- Swings one gripper finger: driven at its root, it carries the finger's pivot 195 mm away.
- Datum: root axis, middle of the width.
- Root: a splined steel shaft, 20 mm, module 1, 18 teeth. Collars on it stand 53 mm each side of the middle; clamping caps go outside, from 70 to 83 mm out.
- Between the collars is a housing lobe, 92 mm wide, reaching 56 mm out and 61 mm below the axis.
- Finger pivot: boss 32 mm wide over its bush flanges; 12 mm pin with a 16 mm head and a circlip, 53 mm apart.
- The link swings from 5 to 59 degrees below level. When open, the finger's rear arm rises 2 mm above the link's centreline, 17 mm behind the pivot.
- Torque: 272 N m, from both sides.
- Needed: 360 a year, as light as possible.

The link has to straddle the lobe at its root and grip a narrow boss at its end, so it is a fork that steps from 140 mm to 60 mm. I mill it from 28 mm of 7075-T6.

Each root cheek fills the 17 mm between collar and cap. The weakest place is round the splined bore, where 20.2 mm of the 28 mm depth is gone: 272 N m on 2,774 mm³ for both cheeks is 98 MPa. One broach cuts both eyes, so their teeth line up.

The lobe's lower corner lies 83 mm from the axis. The crossbar starts at 102 mm and passes it at every angle.

At the pivot a gap of 32.4 mm takes the boss with 0.2 mm of play on each side. Counterbores 3.5 mm deep hide the pin's head and circlip. Behind the boss the web is cut away up to 6 mm above the centreline, where the finger's arm comes up. A window in the web and 5 mm pockets in the cheeks save mass.

The model, in CadQuery:

```python
"""Upper link."""

import math
import cadquery as cq

LEAD_IN = 0.5
SIDE_PLAY = 0.2
LINK_L = 195
LINK_T, FORK_IN, FORK_OUT, NECK = 28, 53, 70, 30  # upper link; widths from its middle
FORK_X, SHOULDER_X, NOTCH_X, WINDOW_X, SLOT_X = 102, 120, 116, (137, 158), LINK_L - 17
FORK_ROUND, SHOULDER_ROUND, NECK_ROUND, NOTCH_ROUND = 14, 18, 10.5, 3.5
FLUTE_X, FLUTE_H, FLUTE_DEEP = (18, 94), 20, 5  # pockets in the fork's flanks
RELIEF_Z = 6  # the web behind the knuckle is cut away below this, for the finger
MILL_ROUND = 5.5
BOSS_W = 30
PIN_D = 12
PIN_SINK = 3.5
PIN_SINK_D = 20
BUSH_WALL = 1
JAW = BOSS_W / 2 + BUSH_WALL + SIDE_PLAY  # half the gap of a knuckle's fork
SPLINE_MODULE = 1
SPLINE_TEETH = 18
SPLINE_ANGLE = 20
SPLINE_PILOT = 17
SPLINE_CLEAR = 0.2
SHAFT_D = SPLINE_MODULE * (SPLINE_TEETH + 2)


def polar(r, angle):
    """The point r out along a direction."""
    return r * math.cos(math.radians(angle)), r * math.sin(math.radians(angle))


def round_corners(body, x, y, size):
    """Rounds the upright edges at (x, y) and (x, -y)."""
    return (
        body.edges("|Z")
        .filter(lambda e: abs(e.Center().x - x) < 0.01 and abs(abs(e.Center().y) - y) < 0.01)
        .fillet(size)
    )


def lead_in(body, d, w):
    """Chamfers the mouths of a hole along y, w to both sides of the middle."""
    return (
        body.edges("%CIRCLE")
        .filter(lambda e: abs(e.radius() - d / 2) < 0.01 and abs(abs(e.Center().y) - w) < 0.01)
        .chamfer(LEAD_IN)
    )


def knuckle_eyes(body, x):
    """Reamed through both cheeks, and counterbored for a pin's head and circlip."""
    sink = (
        cq.Workplane("XZ", origin=(x, -(NECK - PIN_SINK), 0))
        .circle(PIN_SINK_D / 2)
        .extrude(PIN_SINK)
    )
    pin = cq.Workplane("XZ", origin=(x, 0, 0)).circle(PIN_D / 2).extrude(NECK, both=True)
    body = body.cut(sink).cut(sink.mirror("XZ")).cut(pin)
    return lead_in(body, PIN_D, NECK - PIN_SINK)


def spline(root, tip):
    """The outline, across y, of involute teeth between two diameters; one of them stands on x."""
    pitch = SPLINE_MODULE * SPLINE_TEETH
    base = pitch * math.cos(math.radians(SPLINE_ANGLE))
    step = 360 / SPLINE_TEETH

    def involute(d):
        return math.tan(math.acos(base / d)) - math.acos(base / d)

    def half(d):
        return math.degrees(math.pi * SPLINE_MODULE / 2 / pitch + involute(pitch) - involute(d))

    teeth = cq.Workplane("XZ").moveTo(*polar(root / 2, -half(root)))
    for i in range(SPLINE_TEETH):
        a = i * step
        teeth = (
            teeth.threePointArc(polar(pitch / 2, a - half(pitch)), polar(tip / 2, a - half(tip)))
            .threePointArc(polar(tip / 2, a), polar(tip / 2, a + half(tip)))
            .threePointArc(polar(pitch / 2, a + half(pitch)), polar(root / 2, a + half(root)))
            .threePointArc(polar(root / 2, a + step / 2), polar(root / 2, a + step - half(root)))
        )
    return teeth.close()


def upper_link_plan():
    r = LINK_T / 2
    half = [
        (NOTCH_X, JAW),
        (FORK_X, JAW),
        (FORK_X, FORK_IN),
        (-r, FORK_IN),
        (-r, FORK_OUT),
        (SHOULDER_X, FORK_OUT),
        (SHOULDER_X, NECK),
        (LINK_L + r, NECK),
        (LINK_L + r, JAW),
        (SLOT_X, JAW),
    ]
    plan = (
        cq.Workplane("XY")
        .polyline(half + [(x, -y) for x, y in half[::-1]])
        .close()
        .extrude(r, both=True)
    )
    for x, y, size in [
        (NOTCH_X, JAW, MILL_ROUND),
        (FORK_X, JAW, NOTCH_ROUND),
        (FORK_X, FORK_IN, FORK_ROUND),
        (SHOULDER_X, FORK_OUT, SHOULDER_ROUND),
        (SHOULDER_X, NECK, NECK_ROUND),
        (SLOT_X, JAW, MILL_ROUND),
    ]:
        plan = round_corners(plan, x, y, size)
    window = (
        cq.Workplane("XY")
        .box(WINDOW_X[1] - WINDOW_X[0], 2 * JAW, 2 * LINK_T)
        .edges("|Z")
        .fillet(MILL_ROUND)
        .translate((sum(WINDOW_X) / 2, 0, 0))
    )
    return plan.cut(window)


def upper_link_blank():
    side = (
        cq.Workplane("XZ")
        .center(LINK_L / 2, 0)
        .slot2D(LINK_L + LINK_T, LINK_T)
        .extrude(FORK_OUT, both=True)
    )
    relief = (
        cq.Workplane("XY")
        .box(LINK_L - sum(WINDOW_X) / 2, 2 * JAW, LINK_T)
        .translate(((sum(WINDOW_X) / 2 + LINK_L) / 2, 0, RELIEF_Z - LINK_T / 2))
    )
    flute = (
        cq.Workplane("XY")
        .box(FLUTE_X[1] - FLUTE_X[0], FLUTE_DEEP, FLUTE_H)
        .edges("|Y")
        .fillet(MILL_ROUND)
        .translate((sum(FLUTE_X) / 2, FORK_OUT - FLUTE_DEEP / 2, 0))
    )
    pilot = cq.Workplane("XZ").circle(SPLINE_PILOT / 2).extrude(FORK_OUT, both=True)
    link = (
        upper_link_plan()
        .intersect(side)
        .cut(relief)
        .cut(flute)
        .cut(flute.mirror("XZ"))
        .cut(pilot)
    )
    link = lead_in(link, SPLINE_PILOT, FORK_OUT)
    return knuckle_eyes(link, LINK_L)


hub_spline = spline(SPLINE_PILOT, SHAFT_D + SPLINE_CLEAR).extrude(FORK_OUT, both=True)

result = upper_link_blank().cut(hub_spline)
```
